Please design the cover that closes the encoder end of a rod actuator and serves as its rear mounting face. We need 400 a year.

Datum is the joint with the encoder housing, measured rearward. The housing is 82.6 mm square with a 64 mm bore. Beyond it, a bearing block offers four M8 threads for clamping, at (33.2, 18) mm from the axis and at quarter turns from there. A 3 mm dowel sits at (36.5, -21.5), 5 mm into each side.

The encoder, 42 mm across, reaches 6.5 mm past the joint. Its wires reach 10.5 mm, out to a radius of 25.9 mm.

The host machine has a recess for a 50 h8 pilot, 1.5 mm high, and four M8 screws at (±32.5, ±32.5). It may hang the whole actuator here: 11.1 kN, both ways. The joint must keep out water to IP67.

The cap carries full thrust and is washed down, so I mill it from 6061 bar and paint it white. It is 17 mm thick, which gives the four mounting threads their full depth in aluminium; each carries 11.1 / 4 = 2.8 kN.

A pocket 52 mm across, with its floor 11 mm behind the joint, clears the encoder's wires by 0.5 mm there. That leaves 6 mm of floor, and 7.5 mm behind the pilot.

A 63.94 mm spigot, 5.5 mm long, centres the cap. Its groove has a 61.6 mm floor, so an O-ring of 1.5 mm cord is squeezed to 1.2 mm, or by 20%.

The clamping bolts must not stand in the way of the host's face. Their heads sit in notches 10.2 mm deep that open to the sides. The price is a wall of only 1.3 mm between each notch and the mounting thread next to it.

The part in CadQuery (millimetres):

```python
"""Rear cap. z = 0 on the face that meets the host machine; z points forward, so the joint with the encoder housing is at z = 17.
Seen from the host machine, y points up and x to the left."""

import cadquery as cq

SLIM = 82.6
CORNER_R = 7
EDGE = 0.4
CAP_L = 17
BOLT_AT = 32.5  # the corner holes lie on a circle of 92
REAR_BOLT_OUT, REAR_BOLT_ALONG, NOTCH_LEAN = 33.2, 18, 10  # leaves a wall between a notch and the mounting thread beside it
CORNERS = [(BOLT_AT, BOLT_AT), (-BOLT_AT, BOLT_AT), (-BOLT_AT, -BOLT_AT), (BOLT_AT, -BOLT_AT)]
PINWHEEL = [(REAR_BOLT_OUT, REAR_BOLT_ALONG), (-REAR_BOLT_ALONG, REAR_BOLT_OUT), (-REAR_BOLT_OUT, -REAR_BOLT_ALONG), (REAR_BOLT_ALONG, -REAR_BOLT_OUT)]
NOTCH_W, NOTCH_DEPTH = 18.2, 10.2
M8_CLEAR = 8.5
DOWEL_D = 3
DOWEL_DEPTH = 5.5
DOWEL_AT = (36.5, -21.5)
PILOT_H = 1.5
REAR_PILOT_D = 50
PILOT_PLAY = 0.03
SPIGOT_PLAY = 0.06
CASE_BORE, CASE_SPIGOT_L = 64, 5.5
SMALL_GROOVE_D = 61.6
SMALL_GROOVE_W = 2
SMALL_GROOVE_AT = 1.6
CAP_POCKET_D, CAP_FLOOR = 52, 6


def level(z):
    return cq.Workplane("XY", origin=(0, 0, z))


def outer_groove(d, z, width):
    return level(z).circle(d / 2 + 4).circle(d / 2).extrude(width)


spigot_d = CASE_BORE - SPIGOT_PLAY
pilot = level(0).circle((REAR_PILOT_D - PILOT_PLAY) / 2).extrude(-PILOT_H).faces("<Z").edges().chamfer(EDGE)
spigot = level(CAP_L).circle(spigot_d / 2).extrude(CASE_SPIGOT_L)
pocket = level(CAP_FLOOR).circle(CAP_POCKET_D / 2).extrude(CAP_L + CASE_SPIGOT_L - CAP_FLOOR)

cap = (
    level(0)
    .box(SLIM, SLIM, CAP_L, centered=(True, True, False))
    .edges("|Z").fillet(CORNER_R)
    .faces("|Z").edges().chamfer(EDGE)
    .union(pilot)
    .union(spigot)
    .cut(pocket)
    .faces(">Z").edges().chamfer(EDGE)
    .cut(outer_groove(SMALL_GROOVE_D, CAP_L + SMALL_GROOVE_AT, SMALL_GROOVE_W))
)

# each bolt's notch opens to the nearest side
notch = (
    level(0)
    .transformed(offset=(*PINWHEEL[0], 0), rotate=(0, 0, NOTCH_LEAN))
    .center(NOTCH_W / 2, 0)
    .slot2D(2 * NOTCH_W, NOTCH_W)
    .extrude(NOTCH_DEPTH)
)
for turn in range(4):
    cap = cap.cut(notch.rotate((0, 0, 0), (0, 0, 1), 90 * turn))

cap = cap.cut(level(0).pushPoints(PINWHEEL).circle(M8_CLEAR / 2).extrude(CAP_L))
cap = cap.cut(level(0).pushPoints(CORNERS).circle(8 / 2).extrude(CAP_L))  # rear mounting holes, M8
cap = cap.cut(level(CAP_L).pushPoints([DOWEL_AT]).circle(DOWEL_D / 2).extrude(-DOWEL_DEPTH))

result = cap
```
